Please design the cover over a small servo's gears; it also hangs the servo in its bay. Datum: centre of the servo's base, x toward the lead, z up, mm.

Bay: plate's top face z 11.0, cut-out 17×8.5, Ø1.4 screws at x ±10.15.
Case below: 16.7×8.2 at z 11.0, with lips standing 0.62 inside its outline.
Case screws, Ø1.0: pan heads Ø1.6 seated at z 17.1 at (7.4, ±3.2); countersunk Ø2.0, top z 15.2, at (-4.9, 0).
Output at (4.15, 0): wheel Ø6.3, z 14.4–17.2, collar to 17.3; above it a Ø4.2 journal pushes sideways with up to 18 N.
Gear pins to steady: Ø0.7 at (0.28, -0.25), top z 18.2, gear Ø2.5 up to 17.2, Ø4.5 below 14.1; Ø0.5 at (-2.30, 1.13), top z 15.0, gear Ø2.2 up to 14.1, Ø4.5 below 12.05.
Arm above: hub Ø5.5 from z 18.8, blade from 20.8.
Outdoor use; 300,000 yearly.

The gears end at different heights, so the cover is stepped to follow them with 0.6 mm walls. The low deck lies at z 15.3. A round tower over the output wheel and a narrow hump over the tall pinion reach z 18.0.

The taller pin's socket runs up to z 18.25 and would break through the hump, so a pad 0.6 mm high covers it. Seats inside stop 0.1 mm above the top gear on each pin.

The output runs in a plain 4.26 mm bore. A low ring round it lengthens the bore to 0.9 mm, of which 0.8 mm bears: 18 / (4.2 × 0.8) = 5 MPa, which PA6 carries.

Ears 0.6 mm thick lie flush with the seam, with 1.8 mm holes for the bay's screws. Both corners at the lead end are notched at z 17.1 for the screw heads.

It is injection-moulded, with 1° of draft on the tall outer walls so that the part leaves the cavity.

The model, in CadQuery:

```python
"""Top cover."""

import math
import cadquery as cq

CASE_L, CASE_W, CORNER_R = 16.7, 8.2, 0.6  # drops into a 17 x 8.5 cut-out
WALL = 0.6
DRAFT, TOP_DRAFT = 0.5, 1.0
FIT = 0.05
END_PLAY = 0.1
SEAM = 11.0
DECK = 15.3
TOP = 18.0
ROOF = TOP - WALL  # ceiling over the output gear
EDGE_R, BASE_R, BLEND_R = 0.15, 0.4, 0.6
BEVEL_L, BEVEL_H, BEVEL_R = 1.1, 0.9, 0.8
EAR_SPAN, EAR_W, EAR_PITCH, EAR_HOLE, EAR_T, EAR_R = 23.9, 8.0, 20.3, 1.8, 0.6, 5.0
OUTPUT = (4.15, 0)
TOWER_R = 4.3
HUMP_W, HUMP_END = 4.6, -2.6
PAD_W, PAD_END, PAD_H, PAD_R, PAD_CLEAR_D = 2.6, -2.2, 0.6, 0.3, 6.6
RING_D, RING_TOP_D, RING_H = 6.1, 5.4, 0.3
INNER_R = 0.25
CORNER_SCREW = (7.4, 3.2)
CORNER_SCREWS = [(CORNER_SCREW[0], side * CORNER_SCREW[1]) for side in (-1, 1)]
DECK_SCREW = (-4.9, 0)
SCREW_CLEAR = 1.1
FLAT_HEAD_D = 2.0
FLAT_HEAD_SUNK = 0.05
NOTCH_Z, NOTCH_R = 17.1, 0.95
TOP_COLUMN_R = 1.2
PILLAR_D = 2.1
FACES = (0.45, 0.5, 0.8, 1.8, 2.8)
MOTOR_CENTRES, PIN_CENTRES, LAST_CENTRES = 2.55, 2.92, 3.88  # each 0.02 over the tight mesh
FIRST_LEVEL, WHEEL_GAP = 9.8, 0.25  # 0.15 of the gap is left when a stack uses its end play
LEVELS = [FIRST_LEVEL + WHEEL_GAP * k + sum(FACES[:k]) for k in range(4)]  # undersides of gears 1 to 4, on pins B, A, B, A
GEAR_TOPS = [LEVELS[2], LEVELS[3], LEVELS[3] + FACES[3], ROOF - 2 * END_PLAY]
PIN_A_D, PIN_A_L, PIN_A_FOOT = 0.7, 9.5, 8.7  # its top bears on 0.8 of the cover, with 22 MPa in a hard stall
PIN_B_D, PIN_B_L, PIN_B_FOOT = 0.5, 7, 8.0  # on 0.7, with 11 MPa
PIN_LEAD_IN = 0.06
GEAR_SEAT_D = 1.15
MOTOR = (-2.2, -1.42)  # off the centre line, clear of the deck screw
PIN_A_Y = -0.25  # off the centre line, which leaves pin B's wheels clear of the deck screw
PIN_A = (OUTPUT[0] - math.sqrt(LAST_CENTRES ** 2 - PIN_A_Y ** 2), PIN_A_Y)
A_TO_MOTOR = cq.Vector(*MOTOR, 0) - cq.Vector(*PIN_A, 0)
B_SWING = math.acos((A_TO_MOTOR.Length ** 2 + PIN_CENTRES ** 2 - MOTOR_CENTRES ** 2) / (2 * A_TO_MOTOR.Length * PIN_CENTRES))
A_TO_B = math.atan2(A_TO_MOTOR.y, A_TO_MOTOR.x) - B_SWING
PIN_B = (PIN_A[0] + PIN_CENTRES * math.cos(A_TO_B), PIN_A[1] + PIN_CENTRES * math.sin(A_TO_B))
PINS = [(PIN_B, PIN_B_D, PIN_B_FOOT, PIN_B_L), (PIN_A, PIN_A_D, PIN_A_FOOT, PIN_A_L)]  # of gears 1 and 3, and of gears 2 and 4
JOURNAL_D, JOURNAL_PLAY = 4.2, 0.06


def polar(r, degrees):
    return (r * math.cos(math.radians(degrees)), r * math.sin(math.radians(degrees)))


def bearing(a, b):
    return math.degrees(math.atan2(b[1] - a[1], b[0] - a[0]))


# Each profile is a wire at z = 0; its last argument moves all its sides inward.


def outline(inset, narrowed):
    shrink = 2 * (inset + narrowed)
    plan = cq.Workplane().rect(CASE_L - shrink, CASE_W - shrink)
    # the inner corners at the lead end vanish in the screw columns, and stay sharp
    rounded = plan.vertices("<X") if inset else plan.vertices()
    return plan.val().fillet2D(max(CORNER_R - inset, WALL / 2 + FIT) - narrowed, rounded.vals())


def circle(d, place, narrowed):
    return cq.Wire.makeCircle(d / 2 - narrowed, cq.Vector(*place, 0), cq.Vector(0, 0, 1))


def bar(x0, x1, width, narrowed):
    """A rectangle across the centre line."""
    return (
        cq.Workplane()
        .moveTo((x0 + x1) / 2, 0)
        .rect(x1 - x0 - 2 * narrowed, width - 2 * narrowed)
        .val()
    )


def tongue(end, width, narrowed):
    """A strip on the centre line from its round end to the output axis."""
    shoulder, half = end + width / 2, width / 2 - narrowed
    return (
        cq.Workplane()
        .moveTo(shoulder, -half)
        .lineTo(OUTPUT[0], -half)
        .lineTo(OUTPUT[0], half)
        .lineTo(shoulder, half)
        .threePointArc((end + narrowed, 0), (shoulder, -half))
        .close()
        .val()
    )


def raised(inset, narrowed):
    """The hump and the near half of the tower, with blends between them."""
    r = TOWER_R - inset - narrowed
    half = HUMP_W / 2 - inset - narrowed
    blend = BLEND_R + narrowed
    shoulder = HUMP_END + HUMP_W / 2
    touch = 180 - math.degrees(math.asin((half + blend) / (r + blend)))
    blend_x = OUTPUT[0] + polar(r + blend, touch)[0]
    touch_x, touch_y = OUTPUT[0] + polar(r, touch)[0], polar(r, touch)[1]
    middle = polar(r, -(touch + 90) / 2)
    return (
        cq.Workplane()
        .moveTo(OUTPUT[0], -r)
        .threePointArc((OUTPUT[0] + middle[0], middle[1]), (touch_x, -touch_y))
        .tangentArcPoint((blend_x, -half), relative=False)
        .lineTo(shoulder, -half)
        .threePointArc((shoulder - half, 0), (shoulder, half))
        .lineTo(blend_x, half)
        .tangentArcPoint((touch_x, touch_y), relative=False)
        .tangentArcPoint((OUTPUT[0], r), relative=False)
        .close()
        .val()
    )


def corner(r, narrowed):
    """A corner at the lead end, reaching r past the screw, and ending outside the case."""
    r -= narrowed
    x, y = CORNER_SCREW[0] - r, CORNER_SCREW[1] - r
    plan = cq.Workplane().moveTo(x, y).rect(CASE_L / 2 + 1 - x, CASE_W / 2 + 1 - y, centered=False)
    return plan.val().fillet2D(r, plan.vertices("<X and <Y").vals())


def straight(d, z0, z1, *places):
    """Round bars from z0 to z1."""
    return cq.Workplane(origin=(0, 0, z0)).pushPoints(places).circle(d / 2).extrude(z1 - z0)


def drafted(profile, sizes, z0, z1, angle=DRAFT):
    """A long loft of a profile, trimmed to z0 and z1, narrowing toward z1 by the draft."""
    way = math.copysign(1, z1 - z0)
    slope = way * math.tan(math.radians(angle))
    sections = [
        profile(*sizes, (z - z0) * slope).moved(cq.Location(cq.Vector(0, 0, z)))
        for z in (z0 - way, z1 + way)
    ]
    slab = cq.Workplane(origin=(0, 0, min(z0, z1))).box(
        4 * CASE_L, 4 * CASE_L, abs(z1 - z0), centered=(True, True, False)
    )
    return cq.Workplane(obj=cq.Solid.makeLoft(sections, True)).intersect(slab)


def lead_in(d, z, way, place, size=0.1):
    """The chamfer at the mouth of a hole that opens at z toward way (1 up, -1 down)."""
    start = cq.Vector(*place, z - way * (size + 0.05))
    return cq.Workplane(
        obj=cq.Solid.makeCone(d / 2 - 0.05, d / 2 + size, size + 0.05, start, cq.Vector(0, 0, way))
    )


def top_skin(inset=0, top=TOP):
    """The stepped body of the top cover: low deck, tower over the output gear and hump over the last pinion."""
    deck = DECK - inset
    steps = (
        cq.Workplane(origin=(0, 0, SEAM))
        .box(2 * CASE_L, 2 * CASE_W, deck - SEAM, centered=(True, True, False))
        .union(drafted(raised, (inset,), deck, top, TOP_DRAFT))
        .union(
            cq.Workplane(origin=(OUTPUT[0], 0, deck))
            .box(CASE_L - OUTPUT[0], 2 * CASE_W, top - deck, centered=(False, True, False))
        )
    )
    bevel = (
        cq.Workplane("XZ", origin=(-CASE_L / 2 + inset * 0.6, 0, DECK - inset * 0.8))
        .polyline([(-BEVEL_L, -2 * BEVEL_H), (2 * BEVEL_L, BEVEL_H), (-BEVEL_L, BEVEL_H)])
        .close()
        .extrude(CASE_W, both=True)
    )
    return drafted(outline, (inset,), SEAM, top, TOP_DRAFT).intersect(steps).cut(bevel)


def deck_edges(body, inset=0):
    """The two long edges of the low deck."""
    return body.edges().filter(
        lambda e: abs(e.Center().z - (DECK - inset)) < 0.01
        and abs(e.Center().y) > CASE_W / 2 - inset - 0.2
    )


pad = (
    drafted(tongue, (PAD_END, PAD_W), TOP, TOP + PAD_H)
    .cut(drafted(circle, (PAD_CLEAR_D, OUTPUT), TOP + PAD_H, TOP))
    .faces(">Z").edges().fillet(PAD_R)
)
ring = (
    cq.Workplane(obj=cq.Solid.makeCone(RING_D / 2, RING_TOP_D / 2, RING_H, cq.Vector(*OUTPUT, TOP)))
    .faces(">Z").edges().fillet(BASE_R)
)

ears = (
    drafted(circle, (2 * EAR_R, (EAR_SPAN / 2 - EAR_R, 0)), SEAM, SEAM + EAR_T)
    .union(drafted(circle, (2 * EAR_R, (EAR_R - EAR_SPAN / 2, 0)), SEAM, SEAM + EAR_T))
    .intersect(drafted(bar, (-EAR_SPAN / 2 - 0.5, EAR_SPAN / 2 + 0.5, EAR_W), SEAM, SEAM + EAR_T))
)

room = top_skin(WALL, ROOF).faces(">Z").edges().fillet(INNER_R)
room = deck_edges(room, WALL).fillet(INNER_R)
room = room.cut(drafted(corner, (TOP_COLUMN_R,), TOP, SEAM - 1).mirror("XZ", union=True))
room = room.cut(drafted(circle, (PILLAR_D, DECK_SCREW), DECK, LEVELS[3] + WHEEL_GAP))
# the pillar's lower part is open toward the wheels on pin B
far_side = (
    drafted(bar, (0, 2 * PILLAR_D, 4 * PILLAR_D), DECK, SEAM - 1)
    .rotate((0, 0, 0), (0, 0, 1), bearing(PIN_B, DECK_SCREW))
    .translate((*DECK_SCREW, 0))
)
room = room.cut(drafted(circle, (PILLAR_D - 2 * FIT, DECK_SCREW), DECK, SEAM - 1).intersect(far_side))
for (pin, *_), top, ceiling in zip(PINS, GEAR_TOPS[2:], (DECK - WALL / 2, ROOF)):
    room = room.cut(drafted(circle, (GEAR_SEAT_D, pin), ceiling, top + END_PLAY))

cover = top_skin().faces(">Z").edges().fillet(EDGE_R)
cover = cover.edges(cq.selectors.NearestToPointSelector((-CASE_L / 2 + BEVEL_L, 0, DECK))).fillet(BEVEL_R)
cover = deck_edges(cover).fillet(EDGE_R)
cover = cover.union(pad).union(ring)
cover = cover.edges().filter(
    lambda e: abs(e.Center().z - TOP) < 0.01 and abs(e.Length() - math.pi * RING_D) < FIT
).fillet(BASE_R)
cover = cover.union(ears)
cover = cover.edges(
    cq.selectors.BoxSelector(
        (-CASE_L / 2, -1, SEAM + EAR_T - 0.01), (CASE_L / 2, 1, SEAM + EAR_T + 0.01)
    )
).fillet(EDGE_R)
cover = cover.cut(drafted(corner, (NOTCH_R,), TOP + FIT, NOTCH_Z).mirror("XZ", union=True))
cover = cover.cut(room)
cover = cover.cut(straight(EAR_HOLE, SEAM, SEAM + EAR_T, (-EAR_PITCH / 2, 0), (EAR_PITCH / 2, 0)))
cover = cover.cut(straight(JOURNAL_D + JOURNAL_PLAY, ROOF, TOP + RING_H, OUTPUT))
cover = cover.cut(lead_in(JOURNAL_D + JOURNAL_PLAY, ROOF, -1, OUTPUT))
cover = cover.cut(straight(SCREW_CLEAR, SEAM, NOTCH_Z, *CORNER_SCREWS, DECK_SCREW))
cover = cover.cut(
    lead_in(SCREW_CLEAR, DECK - FLAT_HEAD_SUNK, 1, DECK_SCREW, size=(FLAT_HEAD_D + 2 * FIT - SCREW_CLEAR) / 2)
)
cover = cover.cut(straight(FLAT_HEAD_D + 2 * FIT, DECK - FLAT_HEAD_SUNK, DECK, DECK_SCREW))
for (pin, d, foot, length), top in zip(PINS, GEAR_TOPS[2:]):
    cover = cover.cut(straight(d, top + END_PLAY, foot + length + FIT, pin))
    cover = cover.cut(lead_in(d, top + END_PLAY, -1, pin, size=PIN_LEAD_IN))

result = cover
```
